- Purpose: a frame round the mouth of a three-port cage, which squeezes a conductive gasket against the switch's panel and closes the seam to the cage.
- Datum: cage's middle x 0, gasket plane y 0, rearward positive, board top z 0; mm.
- Cage nose: 57.25 wide, z 0.35 to 9.7, in 0.25 sheet. Its roof has notches 2.7 wide and 1 deep at x ±4.4.
- Mouth tabs, 0.6 long, get bent 45° outward to hold this part: 3.4 wide at x ±9.5, top and bottom; 2.2 wide on both sides at z 5.03.
- Two dividers, x ±9.5, 0.25 thick, back it at y 2.7 below the cage and y 2 above its roof. Their toes reach forward to y 2.1, between z −1.1 and −0.5.
- The cage's side walls, x ±28.5, 0.25 thick, back it too: at y 2.7, between z 0 and 0.6.
- Board edge: y 4.8 at the nearest.
- Room: 67 wide.
- Service −55 to 105 °C; 200,000 a year.

The gasket needs one flat, unbroken face, which bent sheet would interrupt at the corners. I cast the frame in zinc, hot-chamber, then tumble it and plate it with tin over nickel and copper.

It measures 60.4 × 12.8 × 2.9 mm: the frame is 2 mm thick, and pads on its back add 0.9 mm. The opening clears the nose by 0.12 mm all round at its narrowest plane, 1 mm behind the face, and drafts 1° both ways from there. A bare gap that long would leak, so 28 small ribs overlap the nose by 0.03 mm and crush as the frame goes on. Along top and bottom they stand 4.75 mm apart.

Two keys in the opening seat in the roof's notches and stop the frame flush with the mouth. Six bevelled pockets take the bent tabs, which keep it from coming forward. A chin, 0.7 mm deep, meets the dividers and the side walls at y 2.7; notches under it rest on the dividers' toes.

The part in CadQuery (millimetres):

```python
"""Flange. Here y = 0 lies 41.8 behind the gasket plane; x and z start at the cage's middle and the board's top."""

from math import radians, tan
import cadquery as cq

T = 0.25
SLIT = 0.3
FIT = 0.04
PITCH = 19  # QSFP cage, SFF-8683: each port is 18.75 x 8.85 between its walls
PORTS = (-PITCH, 0, PITCH)
DIVIDERS = (-PITCH / 2, PITCH / 2)
WALL = 1.5 * PITCH  # middle of a side wall
FRONT = -41.8
FLOOR, ROOF = 0.6, 9.7  # upper faces
MID = (FLOOR + ROOF - T) / 2
FLARE_L, FLARE_ANGLE, FLARE_WIDE, FLARE_NARROW = 0.6, 45, 3.4, 2.2
FLANGE_W, FLANGE_Z, FLANGE_T, FLANGE_R, DRAFT = 60.4, (-1.1, 11.7), 2, 1.2, 1
PAD_X, PAD_W, PAD_L, CHIN_L, CHIN_TOP = 4.4, 2, 0.9, 0.7, 1.1
SEAT, SEAT_W, SEAT_H = 1, 2.4, 0.2  # keys in the opening that seat in the roof's notches
TOE_H = 0.6
TOE_NOTCH = 1.5
OPENING_R, OPENING_PLAY, FACE_R = 0.4, 0.12, 0.25
CRUSH_W, CRUSH_L, CRUSH, CRUSH_PITCH, CRUSH_Z = 0.6, 0.3, 0.03, PITCH / 4, 2.5  # ribs that close the seam round the nose


def rounded(width, height, radius):
    """A rectangle with rounded corners."""
    return cq.Sketch().rect(width, height).vertices().fillet(radius)


def tab_plane(at, along, out):
    """Section plane of a tab: x along the tab, y the way it is bent."""
    return cq.Plane(origin=at, xDir=along, normal=cq.Vector(*along).cross(cq.Vector(*out)))


low, high = FLANGE_Z
back = FRONT + FLANGE_T
wide, tall = 2 * (WALL + OPENING_PLAY) + T, ROOF - FLOOR + T + 2 * OPENING_PLAY
flange = (
    cq.Workplane("XZ", origin=(0, back, (low + high) / 2))
    .placeSketch(rounded(FLANGE_W, high - low, FLANGE_R))
    .extrude(FLANGE_T, taper=DRAFT)
    .faces("<Y")
    .edges()
    .fillet(FACE_R)
)

# Pads and chin on its back
roof_pads = (
    cq.Workplane("XZ", origin=(0, back, (ROOF + high) / 2))
    .pushPoints([(-PAD_X, 0), (PAD_X, 0)])
    .rect(PAD_W, high - ROOF)
    .extrude(-PAD_L, taper=DRAFT)
)
side_x = (WALL + FLANGE_W / 2) / 2
side_pads = (
    cq.Workplane("XZ", origin=(0, back, MID))
    .pushPoints([(-side_x, 0), (side_x, 0)])
    .rect(FLANGE_W / 2 - WALL, PAD_W)
    .extrude(-PAD_L, taper=DRAFT)
)
chin = (
    cq.Workplane("XZ", origin=(0, back, (low + CHIN_TOP) / 2))
    .placeSketch(cq.Sketch().rect(FLANGE_W, CHIN_TOP - low).vertices("<Y").fillet(FLANGE_R))
    .extrude(-CHIN_L, taper=DRAFT)
)
spread = 2 * CHIN_L * tan(radians(DRAFT))
toe_notches = (
    cq.Workplane("XZ", origin=(0, back + CHIN_L, low))
    .pushPoints([(x, 0) for x in DIVIDERS])
    .rect(TOE_NOTCH + spread, 2 * TOE_H + spread)
    .extrude(CHIN_L, taper=DRAFT)
)
flange = flange.union(roof_pads).union(side_pads).union(chin.cut(toe_notches))

# Opening, drafted both ways from the keys' seat
for length in (-FLANGE_T - PAD_L, SEAT):
    spread = 2 * abs(length) * tan(radians(DRAFT))
    mouth = rounded(wide + spread, tall + spread, OPENING_R + spread / 2)
    opening = (
        cq.Workplane("XZ", origin=(0, FRONT + SEAT, MID))
        .placeSketch(rounded(wide, tall, OPENING_R), mouth.moved(cq.Location((0, 0, length))))
        .loft(ruled=True)
    )
    flange = flange.cut(opening)
keys = (
    cq.Workplane("XZ", origin=(0, FRONT + SEAT, ROOF))
    .pushPoints([(-PAD_X, 0), (PAD_X, 0)])
    .rect(SEAT_W, 2 * SEAT_H)
    .extrude(SEAT, taper=DRAFT)
)
flange = flange.union(keys)

# Crush ribs behind the seat, with a ramp toward the back
ribs = [((x + i * CRUSH_PITCH, z), (0, 0, s)) for x in PORTS for i in (-1.5, -0.5, 0.5, 1.5) for z, s in ((ROOF, 1), (FLOOR - T, -1))]
ribs += [((s * (WALL + T / 2), MID + z), (s, 0, 0)) for s in (-1, 1) for z in (-CRUSH_Z, CRUSH_Z)]
for (x, z), out in ribs:
    rib = (
        cq.Workplane(tab_plane((x, FRONT + SEAT, z), (0, 1, 0), out))
        .polyline([(0, -CRUSH), (CRUSH_L, -CRUSH), (FLANGE_T - SEAT, OPENING_PLAY + FIT), (0, OPENING_PLAY + FIT)])
        .close()
        .extrude(CRUSH_W / 2, both=True)
    )
    flange = flange.union(rib)

# Bevelled pockets for the staked tabs
pockets = [((s * (WALL + T / 2), MID), (s, 0, 0), FLARE_NARROW) for s in (-1, 1)]
pockets += [((x, z), (0, 0, s), FLARE_WIDE) for x in DIVIDERS for z, s in ((ROOF, 1), (FLOOR - T, -1))]
root = FLARE_L + T / 2 * tan(radians(FLARE_ANGLE / 2))
for (x, z), out, width in pockets:
    pocket = (
        cq.Workplane(tab_plane((x, FRONT + root, z), (0, -1, 0), out))
        .polyline([(0, 0), (root, 0), (root, root * tan(radians(FLARE_ANGLE)))])
        .close()
        .extrude(width / 2 + SLIT, both=True)
    )
    flange = flange.cut(pocket)

result = flange
```
